- 250,000 a year: each mower battery uses five.
- Joins the ends of four lithium cells, two in parallel with the next two in series.
- Datum: the centre of the four. The cell axes lie at ±9.8 mm in both directions.
- It is resistance-welded to the steel cell ends, which are all level. Two of the four are positive: there only a button, Ø6.6 mm, is level, and the can's rim round it, 1.2 mm lower, is the negative pole.
- In some positions a plastic post, Ø6.3 mm and 4 mm high, stands at the centre.
- Ribs of the battery case press on the cells' holder from 17.4 mm outward, on two opposite sides.
- The next plate's centre is 39.2 mm away; keep at least 5 mm of air between live parts.
- Current: 5.5 A steady, 11 A for short peaks.

The current is modest, and the weld decides the material. Copper would carry heat away from a resistance weld; nickel silver has enough resistance to weld well in 0.2 mm strip and does not rust.

A 29 mm square covers all four cells, with 4.7 mm beyond each axis for the weld spots; on the positive ends these must keep to the button, within 3.3 mm of the axis. It stays 2.9 mm clear of the case's ribs and leaves 10.2 mm to the next plate.

The Ø9 hole clears the plastic post by more than 1 mm all round, so one plate fits every position. At the hole 20 mm of width remains: 20 × 0.2 = 4 mm², or 2.8 A/mm² at the 11 A peak.

The 3 mm corner radii leave no sharp points near the cells' sleeves. Outline and hole are blanked from strip, with no bends.

Over the two positive ends the plate crosses the can's negative rim at 1.2 mm, not 5 mm. With only the cell's sleeve between, a cut or melted sleeve would short the cell. So the battery's designer is asked for a self-adhesive ring of insulating fibre paper on every positive end, Ø7 mm inside, Ø18 mm outside and 0.2 mm thick, put on before welding. It clears the button by 0.2 mm all round and leaves 1.0 mm under the plate, which stays flat. No plate may be welded to a positive end that lacks its ring.

The 5 mm of air itself is not met there, and no plate can meet it: the cell's own button stands only 1.2 mm above the rim. The lead engineer is asked to accept the ring in its place.

The part in CadQuery (millimetres):

```python
"""Cell plate."""

import cadquery as cq

STRIP_T, TAB_W, TAB_HALF = 0.2, 9, 14.5

result = (
    cq.Workplane("XY")
    .rect(2 * TAB_HALF, 2 * TAB_HALF)
    .extrude(STRIP_T)
    .edges("|Z")
    .fillet(3)
    .cut(cq.Workplane("XY").circle(TAB_W / 2).extrude(STRIP_T))
)
```
